Support a 124 x 70 mm circuit board over the tail of a kit robot. From the board's centre, its 2.9 mm screws are at (-46, -18), (44, -27), (-50, 26), (36, 13), (0, -18) and (0, 3). The frame's top is 23.6 mm below the board's underside. Four snap pins stand up from it at x = -8 and 24, y = -30 and -6; they are 4.75 mm thick, with 5.45 mm barbs 7 mm up and, at the foot, a 5.45 mm collar that stands 1 mm proud of the frame. A battery case rises 35.2 mm ahead of the centre. At (-68, -14) a light sensor's snap-in sleeve needs an upright 4.85 mm hole, 11.5 mm long, with its top level with the board's underside, and the sensor's flat 2.45 x 1.2 mm lead has to enter from the side. Plugs are pushed onto the board from above. Yearly need: 1,000.

Pushing on plugs bends the board, so each screw gets its own boss, six in all, 11.5 mm high from the tray's underside. The plate between them is 114 x 68 x 2 mm with a 3 mm rim and three low ribs, light but stiff. It stops 1.2 mm short of the battery case.

Four legs, 12.1 mm long, reach the frame. Each has a 4.85 mm socket 7 mm deep that widens to 5.6 mm above, where the pin's barbs open. Its lowest 1 mm is 5.6 mm wide too, to take the pin's collar. The wider bore runs out through the top, so pins in the mould's upper half form it, and the legs stay thin-walled.

The sensor's hole stands in an ear outside the rim. A 2 mm slot down its side lets the flat lead in edgeways.

ABS, injection moulded, suits so many bosses and sockets in one piece. The bosses' pilots taper from about 2.4 to 2.1 mm, so the screws form their own thread.

The model, in CadQuery:

```python
"""Board tray. Carries the interface board on six bosses, and stands on four legs that snap onto kit pins; its underside is z = 0."""

import cadquery as cq

PITCH = 8.0
BEAM_W = 7.4
BEAM_T = 7.8
HOLE_D, RECESS_DEPTH = 4.85, 1.0
RECESS_D = 5.6  # clears the pins' 5.45 mm collars and barbs
TOP_Z = 42
RAIL_X = 16
RAIL_TOP = TOP_Z + BEAM_T / 2
WALL = 1.6
PILOT_D = 2.3
CONSOLE_X = -8
BOARD_AT = (CONSOLE_X, 60)
BOARD_T = 1.6
BOARD_TOP = 71.1
BOARD_Z = BOARD_TOP - BOARD_T
BOARD_SCREWS = [(-54, 42), (36, 33), (-58, 86), (28, 73)]
CARD_SCREWS = [(CONSOLE_X, 42), (CONSOLE_X, 63)]
TRAY_W, TRAY_L, TRAY_Z, TRAY_T, TRAY_RIM, TRAY_BOSS_D, TRAY_LEG_D = 114.0, 68.0, 58.0, 2.0, 3.0, 6.0, 8.6
TRAY_LEGS = [(x, y) for x in (-RAIL_X, RAIL_X) for y in (30, 54)]
SENSOR_AT = (-76, 46)
SENSOR_SLOT = 2.0
TRAY_DROP, SOCKET_L = TRAY_Z - RAIL_TOP, PITCH - RECESS_DEPTH


def on_board(x, y):
    return x - BOARD_AT[0], y - BOARD_AT[1]


def cones(points, z, bottom_r, top_r, height):
    cone = cq.Solid.makeCone(bottom_r, top_r, height)
    return cq.Workplane("XY", origin=(0, 0, z)).pushPoints(points).eachpoint(lambda loc: cone.moved(loc), True)


boss_h, legs = BOARD_Z - TRAY_Z, [on_board(*p) for p in TRAY_LEGS]
bosses, ear = [on_board(*p) for p in BOARD_SCREWS + CARD_SCREWS], on_board(*SENSOR_AT)

outline = cq.Sketch().rect(TRAY_W, TRAY_L).vertices().fillet(4)
pocket = cq.Sketch().rect(TRAY_W - 2 * WALL, TRAY_L - 2 * WALL).vertices().fillet(4 - WALL)
floor = cq.Workplane("XY", origin=(0, 0, TRAY_T))

tray = (
    cq.Workplane("XY")
    .placeSketch(outline)
    .extrude(TRAY_T + TRAY_RIM, taper=1)
    .cut(floor.placeSketch(pocket).extrude(TRAY_RIM, taper=-1))
    .union(floor.center(0, 14).rect(TRAY_W - WALL, 1.2).extrude(TRAY_RIM - 0.5))
    .union(floor.pushPoints([(x, 0) for x, y in legs[::2]]).rect(1.2, TRAY_L - WALL).extrude(TRAY_RIM - 0.5))
    .union(cq.Workplane("XY").center(ear[0] + 5, ear[1]).slot2D(20, 10).extrude(TRAY_T))
    .union(cq.Workplane("XY").pushPoints([ear]).circle(BEAM_W / 2 + 0.4).extrude(boss_h, taper=1))
    .union(cq.Workplane("XY").pushPoints(bosses).circle(TRAY_BOSS_D / 2 + 0.2).extrude(boss_h, taper=1))
    .union(cq.Workplane("XY").pushPoints(legs).circle(TRAY_LEG_D / 2).extrude(-TRAY_DROP, taper=1))
)

tray = (
    tray.cut(cones(legs, -TRAY_DROP, RECESS_D / 2, RECESS_D / 2 - 0.03, RECESS_DEPTH))
    .cut(cones(legs, -TRAY_DROP, HOLE_D / 2 + 0.08, HOLE_D / 2, SOCKET_L - 2.5))
    .cut(cq.Workplane("XY", origin=(0, 0, -TRAY_DROP)).pushPoints(legs).circle(HOLE_D / 2).extrude(SOCKET_L))
    .cut(
        cq.Workplane("XY", origin=(0, 0, SOCKET_L - TRAY_DROP))
        .pushPoints(legs)
        .circle(RECESS_D / 2)
        .extrude(TRAY_DROP + TRAY_RIM, taper=-0.6)
    )
    .cut(cones(bosses, TRAY_T - 0.4, PILOT_D / 2 - 0.1, PILOT_D / 2 + 0.03, boss_h - TRAY_T + 0.4))
    .cut(cones([ear], 0, HOLE_D / 2, HOLE_D / 2 + 0.12, boss_h))
    .cut(
        cq.Workplane("XY")
        .center(ear[0] - PITCH / 2, ear[1])
        .rect(PITCH, SENSOR_SLOT)
        .extrude(boss_h, taper=-0.6)
    )
)

result = tray
```
